In a robot's shoulder joint, a crossed roller bearing carries the whole arm. Its outer ring sits in the aluminium housing's neck, and must be clamped there by this part. Heights run inward from the driven link's face.

- Bearing: 120 × 150 × 16 mm; its outer ring's near face is at 11 mm. Only the outer ring may be touched; the inner one begins below 130 mm diameter.
- Housing: mouth at 1 mm, thread M152 × 1.5 from there, with a relief 2.5 mm wide that ends just short of the ring.
- A hub of 140 mm diameter turns inside, up to a height of 9 mm.
- A flat seal covers the mouth, so nothing may stand out of it.
- Tilting moment 740 N m, which comes to at most 11 kN along the axis on one side.
- It can be gripped only from the mouth. 600 a year.

Between a 140 mm hub and a 152 mm thread there is room for a thin ring only, so I make it of C45, turned from tube and blackened.

The bore is 141 mm, half a millimetre clear of the hub. The ring is 9.5 mm long and ends at 1.5, half a millimetre inside the mouth, so the seal lies free. Thread and clamping face are cut in one chucking, which keeps the face square and the bearing unstrained.

The last 2 mm are turned down to 149. This nose passes the housing's relief and presses on the outer ring alone.

About 6 mm of full thread remains, four turns. Under 11 kN it shears at less than 10 MPa.

There is no room for a hexagon or slots. Twelve holes of 2.5 mm, 4 deep on a 145.5 mm circle, take a pin spanner and leave about 1 mm of wall on each side.

The part in FreeCAD (millimetres):

```python
"""Shoulder neck nut. Clamps the crossed roller bearing's outer ring in the housing; set with thread lock."""

import math
import FreeCAD as App
import Part
from FreeCAD import Vector

LEAD = -0.5  # lead-in chamfer; in an outline a negative third number is a chamfer
JOINT_GAP = 1
SHOULDER_SKIRT = 141
ROLLER = (120, 150, 16)
ROLLER_Z = 11
NECK_THREAD = 152
NECK_NUT_HOLES = (2.5, 145.5, 12)
SPANNER_DEEP = 4


def polar(d, count, start=0):
    return [(d / 2 * math.cos(a), d / 2 * math.sin(a)) for a in (math.radians(start + 360 * k / count) for k in range(count))]


def turned(profile):
    """Revolves a half section of (diameter, z[, chamfer]) about the Z axis."""
    corners = [Vector(d / 2, 0, z) for d, z, *rest in profile]
    points = []
    for i, (d, z, *rest) in enumerate(profile):
        p = corners[i]
        if rest:
            back = (corners[i - 1] - p).normalize()
            on = (corners[(i + 1) % len(corners)] - p).normalize()
            points += [p - back * rest[0], p - on * rest[0]]
        else:
            points.append(p)
    section = Part.Face(Part.makePolygon(points + [points[0]]))
    return section.revolve(Vector(0, 0, 0), Vector(0, 0, 1), 360)


def drilled(shape, d, top, deep, at):
    """A blind hole from top, downward (upward if deep is negative), that ends in the drill's point."""
    drill = turned([(0, top), (d, top), (d, top - deep), (0, top - deep - math.copysign(0.3 * d, deep))])
    return shape.cut([drill.translated(Vector(x, y, 0)) for x, y in at])


NECK_NUT_PROFILE = [
    (SHOULDER_SKIRT, JOINT_GAP + 0.5, -0.3),
    (NECK_THREAD, JOINT_GAP + 0.5, LEAD),
    (NECK_THREAD, ROLLER_Z - 2, -1),
    (ROLLER[1] - 1, ROLLER_Z - 2),
    (ROLLER[1] - 1, ROLLER_Z, -0.3),
    (SHOULDER_SKIRT, ROLLER_Z, -0.3),
]

(d, *circle), face = NECK_NUT_HOLES, NECK_NUT_PROFILE[0][1]
nut = turned(NECK_NUT_PROFILE)
nut = drilled(nut, d, face, -SPANNER_DEEP, polar(*circle))

result = nut
Part.show(result)
```
